In a robot's base, a motor gear and a driven gear lie too far apart to mesh. This gear bridges them, turning on a fixed post.
- From the post's axis it is 46.5 mm to the motor gear (25 teeth) and 84 mm to the driven gear (75 teeth). Both have module 1.5, 20° teeth and 16 mm of width.
- It runs on two ball bearings of 15 × 28 × 7 mm, with a 2 mm spacer between their inner rings.
- Tooth force: 340 N at rated torque and 1 kN at the peak, in both directions.
- Speed: up to 3,200 rpm, in oil.
- Backlash shows at the robot's tool, so keep it small.

The centre distances fix the teeth: 2 × 46.5 / 1.5 - 25 = 37. That number shares no factor with 25 or 75, so wear spreads over all teeth.

An idler's tooth is bent both ways in each turn. At the peak the load is 1,000 / (16 × 1.5) = 42 MPa before the form factor, which case-hardened 16MnCr5 bears easily. The blank is turned, hobbed and hardened, and then the bearing seats and the tooth flanks are ground, because hardening moves both.

The load keeps its direction while the outer rings turn with the gear, so those rings would creep in a loose seat. I make the seats 27.98 mm for a light press. A rib 2 mm wide with a 25 mm bore stands between them. It matches the spacer, and each bearing is pressed against it from its own side. Both bearings end flush with the 16 mm gear.

The backlash decides how thick the teeth are. Thinning each tooth by 0.08 × 1.5 = 0.12 mm, as on both mates, would leave 0.24 mm in each mesh. With the driven gear's pitch radius of 56.25 mm, a further reduction of 45 behind it and a reach of 2,032 mm, the two meshes would give 0.48 / 56.25 / 45 × 2,032 = 0.39 mm at the robot's wrist. So I thin this gear's teeth by only 0.04 mm, and I ask the designer of the motor gear and the driven gear for the same. With all three at 0.04 mm, 0.08 mm is left in each mesh and 0.13 mm at the wrist. If the mates kept their 0.12 mm, it would be 0.16 mm and 0.26 mm.

The model, in CadQuery:

```python
"""J1 idler."""

import math
import cadquery as cq


def polar(r, angle):
    return r * math.cos(math.radians(angle)), r * math.sin(math.radians(angle))


TIGHT = 0.02
CHAMFER = 0.3


class Idler:
    """A spur gear without a hub, on two ball bearings that lie against a rib in its bore."""

    def __init__(self, module, teeth, width, bearing, rib):
        self.module = module
        self.teeth = teeth
        self.width = width
        self.bearing = bearing  # bore, outside, width
        self.rib = rib  # its bore
        self.radius = module * teeth / 2
        self.backlash = 0.04  # less than on other gears, as the play of both its meshes shows at the tool

    @property
    def blank(self):
        tip, r, deep = self.radius + self.module, (self.bearing[1] - TIGHT) / 2, self.bearing[2]
        return [
            (r + CHAMFER, 0), (tip - CHAMFER, 0),
            (tip, -CHAMFER), (tip, CHAMFER - self.width),
            (tip - CHAMFER, -self.width), (r + CHAMFER, -self.width),
            (r, CHAMFER - self.width), (r, deep - self.width),
            (self.rib / 2, deep - self.width), (self.rib / 2, -deep),
            (r, -deep), (r, -CHAMFER),
        ]


J1_IDLER = Idler(1.5, 37, 16, bearing=(15, 28, 7), rib=25)


def tooth_outline(gear):
    """Involute teeth of 20 degrees, the first on the x axis."""
    pitch = gear.radius
    base, root, tip = pitch * math.cos(math.radians(20)), pitch - 1.25 * gear.module, pitch + gear.module + 0.1

    def involute(r):
        angle = math.acos(min(base / r, 1))
        return math.tan(angle) - angle

    def half(r):
        return math.degrees((math.pi * gear.module / 2 - gear.backlash) / (2 * pitch) + involute(pitch) - involute(r))

    sketch = cq.Workplane("XY").moveTo(*polar(root, -half(root)))
    for k in range(gear.teeth):
        middle = 360 * k / gear.teeth
        if k:
            sketch = sketch.lineTo(*polar(root, middle - half(root)))
        sketch = (
            sketch.lineTo(*polar(base, middle - half(base)))
            .threePointArc(polar(pitch, middle - half(pitch)), polar(tip, middle - half(tip)))
            .lineTo(*polar(tip, middle + half(tip)))
            .threePointArc(polar(pitch, middle + half(pitch)), polar(base, middle + half(base)))
            .lineTo(*polar(root, middle + half(root)))
        )
    return sketch.close()


wheel = cq.Workplane("XZ").polyline(J1_IDLER.blank).close().revolve(360, (0, 0), (0, 1))
wheel = wheel.intersect(tooth_outline(J1_IDLER).extrude(J1_IDLER.width + 1, both=True))

result = wheel
```
